- Snap-on cover that hides two M4 screw heads in a plastic end cap, on each end of a linear axis's table.
- The cap's seat is 52.4 mm wide between two cheeks. Heights count from the table's lower edge: the seat runs from 2.4 to 29.4, stands 8.3 out from the table's end face and is arched in front at a radius of 45, centred at a height of 14.75. Its top and bottom are drafted by 3 degrees, and its front corners are rounded at 2.5.
- In the cap's back edge, top and bottom, are notches 2 deep and 9.1 wide, centred 21.5 either side of the middle.
- Room: the table's top is at 31.5, and a payload plate may lie across it.
- It must go on and come off by hand, without tools, many times.
- No load but handling. 2,000 a year.

It has to spring open and close many times, so I use acetal, moulded in blue so that it is easily found.

The clip is a curved shell, 1.6 mm thick and 1.3 mm at the top, that wraps the seat's front, top and bottom with 0.1 to 0.2 mm of play. Its top ends at 30.9 mm, 0.6 mm under the table's surface, so a payload plate passes over it. At 52 mm wide it leaves 0.2 mm to each cheek.

Four barbs, each about 8 mm wide, catch in the notches, two above and two below. They overlap the cap by about 0.45 mm below and 0.35 mm above. Both faces of each barb slope: the front one lets it ride on, and the back one, at 45 degrees, turns a thumb's push into an opening force. A square back would hold harder but would need a tool. The barbs are undercuts, so the mould needs two short slides.

The top wall is thinner so that the clip also goes on and comes off under a payload plate that reaches over the cap. The edge of its top lip must rise about 0.4 mm while the barbs pass, and has 0.6 mm. A top wall of 1.6 mm would leave it only 0.3 mm, and the clip couldn't be relied on there.

CAD program (CadQuery, mm):

```python
"""Cap clip. Hides the cap's screws; four barbs snap into the cap's notches, and their backs slope at 45 degrees so that a thumb pushes it off.
Y counts up from the table's lower edge, Z out from the table's end face."""

import math

import cadquery as cq

BOTH = (-1, 1)
CAP_H = 29.5
CAP_T = 9
CAP_R = 45
CAP_DRAFT = 3
CAP_SEAT_T = 8.3
CAP_SEAT_BOTTOM = 2.4
CAP_SEAT_R = 2.5
CLIP_W, CLIP_T, CLIP_PLAY = 52, 1.6, 0.1
CLIP_TOP_T = 1.3  # leaves the top lip room to rise under a payload plate
BARB_W, BARB_L, BARB_H, BARB_LAND, NOTCH_L = 8, 1.7, 0.5, 0.25, 2


def crown(bottom, top, thickness, radius, corner):
    """The caps' side view, extruded: drafted at top and bottom, arched in front."""
    height = thickness + 1
    lean = height * math.tan(math.radians(CAP_DRAFT))
    side = cq.Workplane("YZ", origin=(-CLIP_W, 0, 0))
    arch = side.moveTo(CAP_H / 2, thickness - radius).circle(radius).extrude(2 * CLIP_W)
    return (
        side.polyline([(bottom, 0), (top, 0), (top - lean, height), (bottom + lean, height)])
        .close()
        .extrude(2 * CLIP_W)
        .intersect(arch)
        .edges("|X and (not <Z)")
        .fillet(corner)
    )


def clip_seat(grown, lowered=0):
    """The seat's shape, grown all round; its top may be lowered."""
    return crown(CAP_SEAT_BOTTOM - grown, CAP_H + grown - lowered, CAP_SEAT_T + grown, CAP_R + grown, CAP_SEAT_R + grown)


def clip_skin():
    return (
        cq.Workplane("XY", origin=(0, 0, NOTCH_L - BARB_L - CLIP_PLAY))
        .rect(CLIP_W, 3 * CAP_H)
        .extrude(2 * CAP_T, taper=1)
        .intersect(clip_seat(CLIP_PLAY + CLIP_T, CLIP_T - CLIP_TOP_T))
    )


catch = NOTCH_L - CLIP_PLAY
clip = clip_skin().cut(clip_seat(CLIP_PLAY))
for wall, inward in ((CAP_SEAT_BOTTOM - CLIP_PLAY, 1), (CAP_H + CLIP_PLAY, -1)):
    root, rise = wall + inward * 0.05, BARB_H + CLIP_PLAY
    tip, foot = root + inward * rise, wall - inward * 0.5
    barb = [(foot, catch - BARB_L), (root, catch - BARB_L), (tip, NOTCH_L - rise - BARB_LAND), (tip, NOTCH_L - rise), (root, NOTCH_L), (foot, NOTCH_L)]
    for side in BOTH:
        clip = clip.union(
            cq.Workplane("YZ", origin=(side * (CLIP_W / 2 - BARB_W), 0, 0))
            .polyline(barb)
            .close()
            .extrude(side * (BARB_W - 0.1))
        )

result = clip
```
